- Closes the open side of a belt case at the end of a slider; comes off for belt changes.
- The case's rim is 153 x 63 with 3 mm chamfered corners. The cover should end flush with it.
- From the rim's lower corner on the screw's side, M3 bosses lie at (4.5, 4.5), (4.5, 58.5), (148, 19.5) and (148, 43.5), across and up. Their threads begin 4 below the rim and are 7.5 long.
- Pulleys turn 2.5 behind the rim's plane.
- Carries no load beyond a knock or a hand; indoor dust.
- Yearly need: 3,000.

Since the pulleys stay 2.5 mm behind the rim, the cover needs no dish and can be a flat plate. It is laser-cut from 2 mm 5052-H32 sheet and anodised, so there is no press tool to keep for one simple outline.

The outline repeats the rim, chamfers included. Four 3.4 mm holes give the M3 screws 0.2 mm of play all round, enough to set the edges flush.

The sheet's thickness also fits the screws. An M3 x 12 passes 2 mm of cover and 4 mm of clear boss, which leaves 6 mm in the thread, two diameters. The same 6 mm of free length lets the screw stretch when tightened, so it keeps its grip on such a thin plate.

CAD program (build123d, mm):

```python
"""Belt cover. z = 0 lies on the case's rim, and x = 0 is the ball screw's axis.

The rim's lower corner on the screw's side is at (45, 0.5); from there, across runs toward -X and up toward +Y.
"""

from build123d import *

THREADS = {2.5: (0.45, 2.05, 2.9), 3: (0.5, 2.5, 3.4), 4: (0.7, 3.3, 4.5), 5: (0.8, 4.2, 5.5), 8: (1.25, 6.8, 9)}
BODY_W = 90
CASE_Z0, CASE_Z1, CASE_CHAMFER = 0.5, 63.5, 3
CASE_W = 153
CASE_Y0, CASE_Y1 = BODY_W / 2 - CASE_W, BODY_W / 2
COVER_T = 2
COVER_SCREWS = [(40.5, 5), (40.5, 59), (-103, 20), (-103, 44)]
MOTOR_Z = (CASE_Z0 + CASE_Z1) / 2


def case_outline(y0, y1, inset=0, corner=CASE_CHAMFER):
    """The outline of the belt case's rim, which the cover repeats."""
    with BuildSketch() as outline:
        with Locations(((y0 + y1) / 2, MOTOR_Z)):
            Rectangle(y1 - y0 - 2 * inset, CASE_Z1 - CASE_Z0 - 2 * inset)
        if inset:
            fillet(outline.vertices(), corner + 1)
        elif corner:
            chamfer(outline.vertices(), corner)
    return outline.sketch


def cover_outline():
    with BuildSketch() as outline:
        add(case_outline(CASE_Y0, CASE_Y1))
        with Locations(*COVER_SCREWS):
            Circle(THREADS[3][2] / 2, mode=Mode.SUBTRACT)
    return outline.sketch


with BuildPart() as part:
    extrude(cover_outline(), amount=COVER_T)

result = part.part
```
